When a 690 V switch opens under load, an arc burns between its fixed contact and a moving pair of blades. Plates standing across the blades' path must draw the arc in, split it and cool it. This is one such plate; three stand together.

Radii are from the rotor's axis, widths from the blades' middle plane.
- Blade tips sweep at radius 21.5; the pair spans 11 mm in width.
- The rotor's body reaches radius 17.3.
- Side walls are 32 mm apart.
- One wall holds the plate in a slot 8 mm deep, 1.14 mm wide at its mouth and 1.0 at its root, from radius 18.7 to 29.1. The other wall only keeps it in.
- Interrupts up to 1,000 A; hot gas; no corrosion in store.
- 360,000 a year.

Only a magnetic metal pulls an arc toward itself, so the plate is mild steel, not copper or brass. It is blanked from 1 mm strip, tumbled and plated with 5 µm of nickel against rust. At 360,000 a year a blanking die is the obvious tool.

The plate is 31.6 mm wide, 0.4 mm less than the space between the walls, and 10.2 mm long. It starts at radius 18.8, so the blades' tips reach 2.7 mm past its inner edge. A notch lets them through: 13.6 mm wide at the mouth, about 1 mm clear of the blades on each side.

Past the blades' reach the notch narrows from 13.2 to 2 mm. Steel then nearly surrounds the arc, and the field drives it outward into the throat, away from the contacts. Corners are rounded by 0.8 mm, which spares the die. The slot's taper wedges the plate, so it needs no tabs or fasteners.

The model, in OpenSCAD:

```openscad
// Arc plate. X runs outward from its inner edge, which stands at radius 18.8; Y is measured from the blades' middle plane.

$fn = 96;

ARC_PLATE = 1;
ARC_WIDTH = 31.6;
ARC_LONG = 10.2;
ARC_NOTCHES = [[0, 6.8], [3.3, 6.6], [6.3, 1]];

function about_x(points) = concat(
    points,
    [for (i = [len(points) - 1 : -1 : 0]) [points[i][0], -points[i][1]]]
);

module outline(points, radius) {
    // inner corners
    offset(r = -radius) offset(delta = radius)
        // outer corners
        offset(r = radius) offset(delta = -radius)
            polygon(points);
}

module plate(length) {
    translate([0, 0, -ARC_PLATE / 2])
        linear_extrude(height = ARC_PLATE)
            outline(about_x(concat([[length, ARC_WIDTH / 2], [0, ARC_WIDTH / 2]], ARC_NOTCHES)), 0.8);
}

plate(ARC_LONG);
```
